- Last intermediate gear of a micro servo, with the hardest-worked pinion in the train. 50,000 a year.
- Runs free on a fixed, ground 1.2 mm pin; heights below are in mm from its lower face, which rests on another gear.
- Driven by 13 teeth, module 0.2, 20°, shift +0.5, centres 5.6, from -0.25 to 1.30. Ratio wanted: 3.4:1.
- Drives a brass wheel of 29 teeth, module 0.3, shift -0.18, centres 5.6, from 1.35 to 4.45. Ratio wanted: 3.6:1.
- A fixed boss limits it at 4.80.
- At stall the brass wheel's teeth take 64 N, in either direction; about 300 rpm at full speed.
- Greased, no rain. Teeth under module 0.3 can't be hobbed in our shop.

The pinion has to be small and still take 64 N, so it is hardened steel, and it grows out of its wheel in one piece. The wheel's module 0.2 is below what the shop can hob; metal injection moulding forms both sets of teeth and the bore together. Sintering holds so small a bore only to about 0.03 mm either way, and the play on the pin is just 0.015 mm, so the bore is moulded a little small and honed to 1.215 mm after hardening.

44 teeth against 13 give 3.4:1, and 8 against 29 give 3.6:1. With 8 teeth, a shift of +0.35 works against undercut. The root circle is 1.98 mm and the bore 1.215 mm, which leaves 0.38 mm of rim. That is thin, but the rim bears on the pin, and the tooth roots are rounded.

The wheel is 1.1 mm thick and stays 0.25 mm below the brass wheel. The pinion runs on to 4.65 mm: it covers the brass wheel's whole face and leaves 0.15 mm of end play under the boss. Chamfers on its upper tooth ends ease it into mesh.

The model, in CadQuery:

```python
"""Third gear."""

import math
import cadquery as cq


class Gear:
    def __init__(self, module, teeth, shift, tip_d, root_d, face):
        self.module, self.teeth, self.shift = module, teeth, shift
        self.tip_d, self.root_d, self.face = tip_d, root_d, face


BREAK = 0.1
PRESSURE_ANGLE, BACKLASH, ROOT_FILLET, TOOTH_CHAMFER = 20, 0.015, 0.25, 0.15  # the fillet is in modules
WHEEL_3 = Gear(0.2, 44, -0.96, 8.78, 7.9, 1.1)
PINION_3 = Gear(0.3, 8, 0.35, 3.18, 1.98, 3.55)  # its rim bears on the pin and grows out of its wheel: 300 MPa at the roots at stall
GEAR_PLAY = 0.015
PIN_D = 1.2
PIN_BORE = PIN_D + GEAR_PLAY


def toothed_outline(gear, z=0.0):
    """Involute teeth with rounded roots, the first on +X."""
    angle = math.radians(PRESSURE_ANGLE)
    base_r, root_r, tip_r = gear.module * gear.teeth / 2 * math.cos(angle), gear.root_d / 2, gear.tip_d / 2
    fillet_r, step = ROOT_FILLET * gear.module, 2 * math.pi / gear.teeth
    foot_r = root_r + fillet_r
    start_r = max(base_r, foot_r)
    middle_r = (start_r + tip_r) / 2

    def flank(k, r, side, aside=0.0):
        roll = math.acos(min(base_r / r, 1))
        half = (math.pi / 2 + 2 * gear.shift * math.tan(angle) - BACKLASH / gear.module) / gear.teeth
        half += (math.tan(angle) - angle) - (math.tan(roll) - roll) + aside / r
        turn = k * step + side * half
        return (r * math.cos(turn), r * math.sin(turn))

    outline = cq.Workplane("XY", origin=(0, 0, z)).moveTo(*flank(0, root_r, -1, fillet_r))
    for k in range(gear.teeth):
        outline = outline.radiusArc(flank(k, foot_r, -1), 1.1 * fillet_r)
        if foot_r < base_r:
            outline = outline.lineTo(*flank(k, base_r, -1))
        outline = (
            outline.threePointArc(flank(k, middle_r, -1), flank(k, tip_r, -1))
            .threePointArc((tip_r * math.cos(k * step), tip_r * math.sin(k * step)), flank(k, tip_r, 1))
            .threePointArc(flank(k, middle_r, 1), flank(k, start_r, 1))
        )
        if foot_r < base_r:
            outline = outline.lineTo(*flank(k, foot_r, 1))
        outline = outline.radiusArc(flank(k, root_r, 1, fillet_r), 1.1 * fillet_r)
        outline = outline.radiusArc(flank(k + 1, root_r, -1, fillet_r), -root_r)
    return outline.close()


def half_section(points):
    """Half the section of a round piece, as (radius, z)."""
    return cq.Workplane("XZ").polyline(points).close()


top, tip, r = WHEEL_3.face + PINION_3.face, PINION_3.tip_d / 2, PIN_BORE / 2

wheel = toothed_outline(WHEEL_3).extrude(WHEEL_3.face)
pinion = toothed_outline(PINION_3, WHEEL_3.face).extrude(PINION_3.face)
chamfer = half_section(
    [(tip - TOOTH_CHAMFER, top), (tip + BREAK, top), (tip + BREAK, top - TOOTH_CHAMFER - BREAK)]
).revolve(360, (0, 0, 0), (0, 1, 0))
bore = half_section(
    [(0, 0), (r + BREAK, 0), (r, BREAK), (r, top - BREAK), (r + BREAK, top), (0, top)]
).revolve(360, (0, 0, 0), (0, 1, 0))

result = wheel.union(pinion).cut(chamfer).cut(bore)
```
